A plastic cover slides over the front foot of a wheeled steel frame, and two M4 screws keep it from sliding off again. Please design what those screws bite into. Take the midpoint between the screw axes as datum.

The screws are 20 mm apart, side by side, and pass through a 3 mm cover wall that leans back 4° and is crowned sideways to a radius of about 1.5 m. Inside, the wall starts to round over into the roof 5 mm above the axes. Behind is the front edge of a 12 mm steel plate, 40 mm wide, reaching from 3.4 mm below the axes to 8.6 mm above. It has a 4 mm radius notch behind each axis. The gap between wall and plate edge is about 5 mm. The screws carry only knocks on the cover, which comes off for service. 150 a year.

The screws come out at every service, so they need steel threads, and the neighbour to fix them to is a steel plate edge. A small S355 tab, laser-cut and welded on, does both.

It is 5 mm thick, which fills the gap and gives an M4 thread seven turns. It is 40 mm wide, like the plate's edge. Over that width the crowned wall falls back 0.13 mm, so it comes to rest near the tab's ends and the screws do not pull it hollow.

The top edge stands only 4.5 mm above the axes, to stay below the cover's inner rounding. The other 15.5 mm of its 20 mm height hang below and back up the wall. Corners have a 2 mm radius. The threads are tapped after welding, and the plate's notches let the tap run out.

CAD program (build123d, mm):

```python
"""Cover tab."""

from typing import NamedTuple
from build123d import *

FOOT_SCREW_Y = 10
COVER_TAB, COVER_TAB_TOP = (40, 20, 5), 4.5  # behind the two screws in the foot
DOWN = (0, 0, -1)
UNDER = (Align.CENTER, Align.CENTER, Align.MAX)
PITCHES = {3: 0.5, 4: 0.7, 5: 0.8, 6: 1, 8: 1.25, 10: 1.5, 12: 1.75, 16: 2}
SIDES = (-1, 1)  # near, far


def facing(point, way):
    """A place whose z axis points that way."""
    return Plane(point, z_dir=way).location


class Holes(NamedTuple):
    """Like holes that enter at the points, along one direction or a list of them. kind: drill, ream or tap; counterbore: (diameter, depth)."""
    points: list
    along: tuple
    d: float
    depth: float
    kind: str = "drill"
    blind: bool = False
    counterbore: tuple = None
    fine: float = None

    @property
    def pitch(self):
        return self.fine or PITCHES[self.d]

    @property
    def ways(self):
        return [Vector(way) for way in (self.along if isinstance(self.along, list) else [self.along] * len(self.points))]


def face_holes(points, thickness, d, kind="drill", **more):
    """Holes through a plate that lies on z = 0."""
    return Holes([(x, y, thickness) for x, y in points], DOWN, d, thickness, kind, **more)


def drill(table):
    """Cuts the holes of a table from the part that is being built."""
    for holes in table:
        with Locations(*[facing(p, -way) for p, way in zip(holes.points, holes.ways)]):
            Cylinder(holes.d / 2, holes.depth, align=UNDER, mode=Mode.SUBTRACT)
            if holes.kind == "tap" and holes.blind:
                Cylinder((holes.d - holes.pitch) / 2, holes.depth + 3 * holes.pitch, align=UNDER, mode=Mode.SUBTRACT)
            if holes.counterbore:
                Cylinder(holes.counterbore[0] / 2, holes.counterbore[1], align=UNDER, mode=Mode.SUBTRACT)


FOOT_SCREWS = [(s * FOOT_SCREW_Y, 0) for s in SIDES]
COVER_TAB_HOLES = [face_holes(FOOT_SCREWS, COVER_TAB[2], 4, "tap")]

with BuildPart() as tab:
    with BuildSketch():
        with Locations((0, COVER_TAB_TOP)):
            RectangleRounded(*COVER_TAB[:2], 2, align=(Align.CENTER, Align.MAX))
    extrude(amount=COVER_TAB[2])
    drill(COVER_TAB_HOLES)

result = tab.part
```
